Please design the cover that closes the underside of a school microscope's base and carries its feet. Datum: the base's flat rim, with x to the rear and y across. The rim's outline has corners at x -56.5, y ±32 (rounded 40 mm); x -50, y ±70 (3 mm); x 107.5, y ±70 (3 mm); x 115.5, y ±32 (40 mm). Four bosses, 6.2 mm across, end flush with the rim at x -20 and 80, y ±56, and are tapped M3, 7.5 mm deep.

Four stick-on rubber feet, 12 mm across and 2 mm thick, go at x -39 and 98, y ±55, and the rim must stand 11 mm above the bench. The instrument weighs 2.1 kg. Fitters close it with a screwdriver, and no screw may scratch the bench. Dry classroom, wiped clean. 20,000 a year.

The load is only 21 N over four feet, so this is a tray to be made cheaply in quantity: injection-moulded black ABS with 2 mm floor and walls. With 2 mm feet, an 11 mm rim height leaves 9 mm for the cover.

I set the outline 0.5 mm inside the base's rim, so that a small mismatch doesn't show as a projecting edge. The walls lean in 10 degrees towards the bench, which also frees them from the mould. Their upper edge bears on the rim.

Four wells rise from the floor to the bosses. Each has a 2 mm roof with a 3.4 mm hole for an M3 x 8 pan-head screw, which leaves 6 mm of it in the boss. The head sits deep in a bore of 7.2 to 7.6 mm, far off the bench. The well's wall is again about 2 mm, so it cools like the rest. Each foot lies less than 20 mm from a well, where the floor is stiffest.

The part in OpenSCAD (millimetres):

```openscad
// Bottom cover.

$fn = 96;

BASE_FRONT = -56.5;
BASE_REAR = 115.5;
BASE_HALF = 70;
DECK_HALF = 32;
COVER_H = 9;
COVER_SPOTS = [for (x = [-20, 80], y = [-56, 56]) [x, y]];
TAPER = 10;
ARC_STEPS = 16;
eps = 0.01;

// arc of radius r at corner p, between neighbours a and b, moved inwards by draw
function corner(a, p, b, r, draw) =
    let (
        start = atan2(a.x - p.x, p.y - a.y),
        end = atan2(p.x - b.x, b.y - p.y),
        turn = (end - start + 360) % 360,
        mid = start + turn / 2,
        centre = p - r / cos(turn / 2) * [cos(mid), sin(mid)]
    )
    [for (i = [0:ARC_STEPS])
        let (t = start + turn * i / ARC_STEPS)
        centre + (r - draw) * [cos(t), sin(t)]];

function base_plan(inset, draw = 0) =
    let (
        half = [[BASE_FRONT + inset, -DECK_HALF], [BASE_FRONT + 6.5 + inset, -BASE_HALF + inset],
                [BASE_REAR - 8 - inset, -BASE_HALF + inset], [BASE_REAR - inset, -DECK_HALF]],
        points = concat(half, [for (i = [3:-1:0]) [half[i].x, -half[i].y]]),
        radii = [40, 3, 3, 40, 40, 3, 3, 40]
    )
    [for (i = [0:7])
        each corner(points[(i + 7) % 8], points[i], points[(i + 1) % 8], radii[i], draw)];

// drafted block from z = -depth to z = top, with its nominal plan at z = 0
module tapered_base(inset, depth, top = 0) {
    lower = base_plan(inset, depth * tan(TAPER));
    upper = base_plan(inset, -top * tan(TAPER));
    n = len(lower);
    polyhedron(
        points = concat([for (p = lower) [p.x, p.y, -depth]],
                        [for (p = upper) [p.x, p.y, top]]),
        faces = concat(
            [[for (i = [0:n - 1]) i]],
            [[for (i = [n - 1:-1:0]) n + i]],
            [for (i = [0:n - 1]) [i, n + i, n + (i + 1) % n]],
            [for (i = [0:n - 1]) [i, n + (i + 1) % n, (i + 1) % n]]
        )
    );
}

// screw wells
module well() {
    translate([0, 0, 1 - COVER_H])
        cylinder(h = COVER_H - 1, r1 = 11.5 / 2, r2 = 11 / 2);
}

module bore() {
    rotate_extrude()
        polygon([[0, -COVER_H - eps], [7.6 / 2, -COVER_H - eps], [7.6 / 2, -COVER_H],
                 [7.2 / 2, -2], [3.4 / 2, -2], [3.4 / 2, eps], [0, eps]]);
}

module cover() {
    difference() {
        union() {
            difference() {
                tapered_base(0.5, COVER_H);
                tapered_base(2.5, COVER_H - 2, top = eps);
            }
            for (p = COVER_SPOTS) translate(p) well();
        }
        for (p = COVER_SPOTS) translate(p) bore();
    }
}

cover();
```
